Toothed wheels carry the rubber track of a washing robot. Something at each wheel face must stop the track from walking off sideways.

- Wheel: 93.7 mm across the teeth and 72 mm wide. The track is 70 mm wide.
- Each face has three M4 threads on a 60 mm circle, on three of six spokes. The spaces between the spokes run from 35 to 84 mm across and must be able to drain.
- A bearing or hub pilot up to 28 mm across sits at the centre and must stay free.
- The track's outer surface runs on glass, 54 mm from the axis. Nothing else may touch the glass.
- 8 mm is free beside the wheel, screw heads included. On the inner face of each of the two drive wheels, the hub's flange, 70 mm across and 3 mm thick, lies on this part under the same screws and shares that room.
- Side push from the track: up to 110 N.
- Eight wheel faces per robot, 1,600 pieces a year.

A flat disc is enough. The track pushes it away from the wheel, so the rim can't back it: its three screws hold it, and the sheet must carry the push in bending. At 98 mm across it stands 2.2 mm above the teeth, which catches the side of the belt, and stays 5 mm clear of the glass. The push bends it most midway between two screws. Across the two windows there, 26 mm from the axis, 51 mm of sheet is left, and the lever to the belt's side is 22 mm. Spread over that section, the stress is 110 × 22 / (51 × 1.5² / 6) = 127 MPa. That is the mean: at the windows' edges it is some 1.4 times as much, about 180 MPa, and it comes back with every turn of the wheel. 5052-H32 sheet yields at about 160 MPa at the least, so the 1.5 mm drawn here is too thin for 110 N. The disc must be 2 mm thick, which brings the mean down to 71 MPa and the edges to about 100. The hub's flange must then be 0.5 mm thinner, so that the drive wheels keep their place; disc, flange and screw heads together take 6.7 of the 8 mm.

The disc is laser cut. The bore is 30 mm, so it clears the bearing and the hub's pilot. Three 4.5 mm holes match the threads. Six 16 mm windows lie halfway between the spokes and drain the spaces behind to within 4 mm of the rim. Under the hub's flange only their outermost 3 mm stay open, but that is where the water gathers.

The track rubs on the rim, and a raw laser edge would cut the rubber, so the discs are tumbled before anodising.

The part in CadQuery (millimetres):

```python
"""Wheel flange."""

import math
import cadquery as cq

CLEAR = {3: 3.4, 4: 4.5, 5: 5.5, 6: 6.6, 8: 9.0}  # ISO 273 medium
SPOKES = 6
WHEEL_PCD = 60
WHEEL_SCREWS = 3
FLANGE_D, FLANGE_T, FLANGE_BORE, FLANGE_WINDOW = 98, 1.5, 30, 16


def polar(radius, degrees, about=(0, 0)):
    return about[0] + radius * math.cos(math.radians(degrees)), about[1] + radius * math.sin(math.radians(degrees))


def ring(diameter, count, start=0, about=(0, 0)):
    """Points on a bolt circle."""
    return [polar(diameter / 2, start + k * 360 / count, about) for k in range(count)]


WHEEL_HOLES = ring(WHEEL_PCD, WHEEL_SCREWS)

flange = (
    cq.Workplane("XY")
    .circle(FLANGE_D / 2)
    .circle(FLANGE_BORE / 2)
    .pushPoints(WHEEL_HOLES)
    .circle(CLEAR[4] / 2)
    .extrude(FLANGE_T)
)
windows = (
    cq.Workplane("XY")
    .pushPoints(ring(WHEEL_PCD, SPOKES, 180 / SPOKES))
    .circle(FLANGE_WINDOW / 2)  # water drains from the spokes
    .extrude(FLANGE_T)
)

result = flange.cut(windows)
```
